- Bearing of the middle finger in a prosthetic hand.
- The finger is a 4 mm aluminium blade with an 8 mm bore, and the bush must turn with it.
- Spindle: fixed, stainless steel, 5.96 mm across. Its thicker body, 8 mm across, ends in a shoulder 0.15 mm beyond the blade's far face.
- A cover plate stands 9.5 mm from the blade's near face. The finger must be kept at that distance, with slight end play.
- Motion: 30° back and forth at each grip, for a million grips, with one greasing at assembly.
- Worst load: about 850 N across the spindle, when the shut fingertips are snatched.
- The fingertip is some 72 mm from the spindle and should not wobble sideways.
- One per hand, 300 a year.

A bush only as long as the blade is thick would wobble: 0.04 mm of play over 4 mm becomes 0.7 mm at the fingertip. The distance to the cover plate offers the missing length. I make the flange 9.35 mm long, so one piece is both bearing and spacer, with a gap of 0.15 mm to the cover plate. The spindle's shoulder leaves as much on the far side, which makes 0.3 mm of end play in all. The bore is then 13.35 mm long and the wobble falls to about 0.2 mm.

The load spreads over 6 × 13.35 mm, or 11 MPa if this bush takes all of it. Greased phosphor bronze on stainless steel suits that slow swing.

The shank is turned to 8.04 mm for a press fit in the blade, with a nose of 7.6 mm to start it straight. The flange is 10 mm across, which gives a 1 mm shoulder against the blade. Pressing closes the 6 mm bore a little, so it is reamed again afterwards. Both its ends are chamfered to take the spindle.

The part in FreeCAD (millimetres):

```python
"""Finger bush. Its long flange spaces the middle finger from the cover plate."""

import FreeCAD as App
import Part
from FreeCAD import Vector

END_PLAY = 0.15
LEAD_IN = 0.3
PRESS = 0.04
COVER_PLATE_Z = -22
JOURNAL_D = 6
BUSH_D, BUSH_FLANGE_D = 8, 10
BUSH_NOSE_D = 7.6  # what goes ahead of a bush's pressed shank
BLADE_T = 4
MIDDLE_Z = -10.5


def lead_in(d, position, direction, size=LEAD_IN):
    """The chamfer at the mouth of a bore, from position into the bore."""
    radius = d / 2 + size
    return Part.makeCone(radius, 0, radius, position, direction)


flange = MIDDLE_Z - BLADE_T / 2 - COVER_PLATE_Z - END_PLAY
shank = BLADE_T

body = Part.makeCylinder((BUSH_D + PRESS) / 2, shank)
nose_edges = [e for e in body.Edges if abs(e.CenterOfMass.z - shank) < 1e-6]
body = body.makeChamfer((BUSH_D + PRESS - BUSH_NOSE_D) / 2, nose_edges)
part = Part.makeCylinder(BUSH_FLANGE_D / 2, flange, Vector(0, 0, -flange)).fuse(body)

part = part.cut(Part.makeCylinder(JOURNAL_D / 2, flange + shank + 2, Vector(0, 0, -flange - 1)))
part = part.cut(lead_in(JOURNAL_D, Vector(0, 0, -flange), Vector(0, 0, 1)))
part = part.cut(lead_in(JOURNAL_D, Vector(0, 0, shank), Vector(0, 0, -1)))

result = part.removeSplitter()
Part.show(result)
```
